The front of a cottage-shaped birdhouse needs a false door. It never opens and is only there to be seen, from a metre or two away.

Datum: middle of the house front, at floor level.

- It lies flat on a bare softwood wall and stands on a step whose top is 6 mm up.
- Frame strips 5 mm wide go round it afterwards. To the right, fence rails begin 25 mm from the middle. Above, a perch rod's underside is 145 mm up.
- The knob is a 2.5 x 12 mm screw at x = -14, 47 mm up. It stands 5.5 mm proud of the door and may enter the wall by 4 mm at most.
- The door should show glazed panes; the wall behind them can be painted dark.
- Weather: outdoors all year. Load: none but a finger on the knob.
- 3,000 a year.

The knob screw gives the thickness: 12 - 5.5 leaves 6.5 mm, and 3 mm of door puts 3.5 mm into the wall, inside the limit. Exterior plywood of 3 mm holds narrow bars in both directions, where solid wood would snap across the grain. It is laser-cut, so the panes cost little extra.

The door is 40 mm wide, which leaves exactly the 5 mm frame strip before the fence, and 85 mm tall. Six openings of 12 x 9 mm fill the upper half. The bars between them are 4 mm wide and the top rail 3.5 mm. Corners have a 0.5 mm radius.

A 1.8 mm pilot hole for the knob sits 41 mm above the door's foot, below the panes in solid ply. The door is glued to the bare wall and then painted.

The part in OpenSCAD (millimetres):

```openscad
// Door. The origin is the middle of its foot, at the wall, 6 mm above floor level; y points up and z out of the wall.

$fn = 96;

ply = 3;
door_w = 40;
door_h = 85;
pane_w = 12;
pane_h = 9;
pane_r = 0.5;
pane_pitch = [16, 13];
panes_z = 64;
knob_x = -14;
knob_z = 41;
knob_pilot = 1.8;

eps = 0.01;

module pane() {
    offset(r = pane_r)
        square([pane_w - 2 * pane_r, pane_h - 2 * pane_r], center = true);
}

module panes() {
    translate([0, panes_z])
        for (i = [-0.5, 0.5], j = [-1, 0, 1])
            translate([i * pane_pitch[0], j * pane_pitch[1]])
                pane();
}

module door() {
    difference() {
        translate([-door_w / 2, 0, 0])
            cube([door_w, door_h, ply]);

        translate([0, 0, -eps])
            linear_extrude(ply + 2 * eps)
                panes();

        translate([knob_x, knob_z, -eps])
            cylinder(d = knob_pilot, h = ply + 2 * eps);
    }
}

door();
```
